A horizontal vacuum duct hangs under a steel plate and carries an overhung chamber. This piece joins the two.

Datum: the plate's underside, straight above the duct's axis; x across the duct, z up, mm.

- Duct: stainless 304 pipe, 114.3 outside, wall 3, axis at z -62. It must stay leak-tight and may not be drilled.
- Plate: 10 thick, with two 9 mm holes at x ±52 for M8 screws from above.
- Load: 3.2 kN downward on the duct, shared by both screws.
- Room along the duct: 14 to either side of the datum. Across: ±115.
- Laboratory air; the joint is never taken off the duct.
- Yearly need: 30.

The pipe can't be drilled and the joint is permanent, so the piece is welded on. That calls for 304, like the pipe. It is milled from flat bar, 130 x 42 x 16, then pickled after welding.

Its underside is cut to the pipe's own diameter. It reaches down to 20 above the pipe's axis on each side, so the weld can run along about 139 mm of arc per face. The load therefore spreads round the thin wall instead of pulling at its crown. Over the crown 4.85 of metal remains.

The M8 threads lie at x ±52, where the arch leaves deep shoulders. They are 15 deep, with the core drilled to 17.5, still well clear of the pipe. Each screw carries 1.6 kN: over 36.6 mm² that is 44 MPa.

At 16 thick the piece leaves 6 free on either side for the weld bead. That is too tight for a torch, and the plate lies only 4.85 over the pipe's crown, so the piece is welded on at the bench, before the duct is hung.

CAD program (build123d, mm):

```python
"""Duct saddle."""

from build123d import *

RIGHT = (1, 0, 0)
AFT = (0, 1, 0)
UP = (0, 0, 1)
SIDES = (-1, 1)
HANG = (Align.CENTER, Align.CENTER, Align.MAX)
PITCH = {3: 0.5, 4: 0.7, 5: 0.8, 6: 1, 8: 1.25, 10: 1.5, 16: 2}
MAST_TOP = 1062
AXIS_Z = 1000
DUCT_D = 114.3
SADDLE = (130, 42, 16)
SADDLE_SCREWS = 104


def at(point, way=UP, across=None):
    """A place whose z points along way, and its x along across."""
    return Plane(point, x_dir=across or (AFT if way[0] else RIGHT), z_dir=way).location


def pair_of(pitch):
    return [Pos(side * pitch / 2, 0) for side in SIDES]


def bore(d, depth):
    """A blind hole from each current place along its -z."""
    Cylinder(d / 2, depth, align=HANG, mode=Mode.SUBTRACT)


def tapped(d, depth, pitch=None):
    """A blind thread, with the core hole running on below it."""
    pitch = pitch or PITCH[d]
    bore(d, depth)
    bore(round(d - pitch, 1), depth + 2 * pitch)


width, height, thickness = SADDLE
with BuildPart() as saddle:
    Box(width, thickness, height, align=HANG)
    with Locations(at((0, 0, AXIS_Z - MAST_TOP), AFT)):
        Cylinder(DUCT_D / 2, thickness, mode=Mode.SUBTRACT)
    with Locations(*pair_of(SADDLE_SCREWS)):
        tapped(8, 15)

result = saddle.part
```
